On the front of a robot's wrist a metal plate, 40 mm wide, has an open slot with a small cable socket in it, and this needs a cover that people can bump into without harm to either side. Measured from the wrist's swing axis, which is square to the plate, the slot runs from 27 to 54 mm below it, the plate ends at 65, and the heads of four mounting screws reach down to 11 and have to stay accessible. Two 3.4 mm holes, 8 mm either side of the centre line and 42 below the axis, open from the rear with 3.2 mm of plate under a screw's head. Robots leave the works at 100 a year with two wrists each.

The cover comes off each time the cable is unplugged, and it is the first thing on the wrist to hit a table edge. I make it a solid cushion of sintered PA12, 38 × 52 mm and 10 mm high. It weighs less than 20 g, so hollowing it out would save little and leave a shell that can crack.

It covers the plate from 11 to 63 mm below the axis. That closes the slot, keeps back from the plate's lower edge, and leaves the four mounting screws free. The front edge is rounded by 9 mm and the corners by 17 mm, so it glances off what it touches.

Two tapping screws of 2.9 × 9.5 come through the plate from behind, so no screw shows in front. They bite 6.3 mm into 2.3 mm pilot holes, which are 7.5 mm deep and leave 2.5 mm of nylon before the front. It is filled and painted after printing.

CAD program (CadQuery, mm):

```python
"""Wrist dome."""

import cadquery as cq

TAPPING_PILOT = 2.3
J7_FACE = -29
HAND_YOKE_T = 6
DOME, DOME_Z, DOME_SCREWS = (38, 52, 10), -37, [(-8, -42), (8, -42)]


(wide, tall, high), front = DOME, J7_FACE - HAND_YOKE_T
dome = (
    cq.Workplane("XZ", origin=(0, front, DOME_Z))
    .rect(wide, tall)
    .extrude(high)
    .edges("|Y")
    .fillet(wide / 2 - 2)
    .faces("<Y")
    .edges()
    .fillet(high - 1)
)
holes = (
    cq.Workplane("XZ", origin=(0, front, 0))
    .pushPoints(DOME_SCREWS)
    .circle(TAPPING_PILOT / 2)
    .extrude(high - 2.5)
)

result = dome.cut(holes)
```
